A turret body turns on a fixed neck that is wider at the top than below. The body's floor embraces one side of the neck; your cap closes the other and keeps the body from lifting off.

Use the turning axis and the top of the thrust washer as datum. The cap has the +y side.

The washer is 32 mm across with a 26.8 mm bore. The neck is 23.6 mm in diameter, flares at 45 degrees from z 1.2 to 26.4 mm at z 2.6, and ends at z 4.2. The floor meets the cap at y 0 and roofs it at z 4.7. The floor has 1.6 mm pilots along y at x ±18.2, z 2.35, for 2 mm tapping screws, 8 mm long, that need 5 mm of grip in it. Its front end is at x −20.5, and behind the cap it comes down to z 0 again from x 20.7 on.

A knock on the gun presses the cap's share of the lip down with about 33 N near x 13. The joint is greased. Build 20 a year.

The neck has to be trapped under its flare, so the cap carries half of a matching 45 degree lip. I make it in solid PLA on its thrust face, in fine layers for a smooth cone.

The bore is 24 mm at the lip and 26.8 mm above it, 0.2 mm of play a side round the neck. The lip starts below the flare, so the cones stand 0.28 mm apart while the body rests on the washer.

Outside, the cap is half of a 32 mm disc, like the washer. It is 4.5 mm high and leaves 0.2 mm under the floor, so it seats against the joint face and not the roof.

Two ears run out to x ±20.5. They are 3 mm thick, which leaves the 8 mm screws their 5 mm of grip. If one screw takes all 33 N, it presses on its ear with 33 / (2 × 3) = 5.5 MPa.

The part in CadQuery (millimetres):

```python
"""Bearing cap. The far half of the pan bearing. Its origin is on the turning axis, 16 mm above the top of the thrust washer, which is at z = -16"""

import cadquery as cq

PLAY = 0.2  # a side, where printed pieces are pushed together
RUN = 0.2  # a side, in the pan bearing
CLEAR = 2.4
GRIP = 3  # plastic under the head of a long screw
SERVO_UP = 6.8
BODY_AF = 32
BODY_FRONT = -20.5
BODY_HALF = BODY_AF / 2
PAN_SERVO_Z = -4.5  # leaves 2.3 over the servo's base, for makes with a taller case
WASHER_T = 0.5
SKIRT_D = BODY_AF
NECK_D = 23.6
FLARE_D = 26.4
LIP_FROM = 1.5
BORE_TOP = PAN_SERVO_Z - SERVO_UP  # the end of the bearing's bore in the body
CAP_SCREW_X, CAP_SCREW_Z = 18.2, (BORE_TOP - BODY_HALF) / 2


def bearing_bore():
    """The room for the hub's neck in the body's floor and its cap; the 45 degree lip holds the body down."""
    lip, flare, start = NECK_D / 2 + RUN, FLARE_D / 2 + RUN, LIP_FROM - WASHER_T - BODY_HALF
    return (
        cq.Workplane("XZ")
        .polyline([(0, -BODY_HALF), (lip, -BODY_HALF), (lip, start), (flare, start + flare - lip), (flare, BORE_TOP), (0, BORE_TOP)])
        .close()
        .revolve(360, (0, 0, 0), (0, 1, 0))
    )


def cap_screws():
    return (
        cq.Workplane("XZ")
        .pushPoints([(side * CAP_SCREW_X, CAP_SCREW_Z) for side in (-1, 1)])
        .circle(CLEAR / 2)
        .extrude(-GRIP)
    )


height = BODY_HALF + BORE_TOP - PLAY
base = cq.Workplane("XY", origin=(0, 0, -BODY_HALF))
flange = base.center(0, GRIP / 2).rect(-2 * BODY_FRONT, GRIP).extrude(height)
cap = (
    base.moveTo(-SKIRT_D / 2, 0)
    .threePointArc((0, SKIRT_D / 2), (SKIRT_D / 2, 0))
    .close()
    .extrude(height)
    .union(flange)
    .cut(bearing_bore())
    .cut(cap_screws())
)

result = cap
```
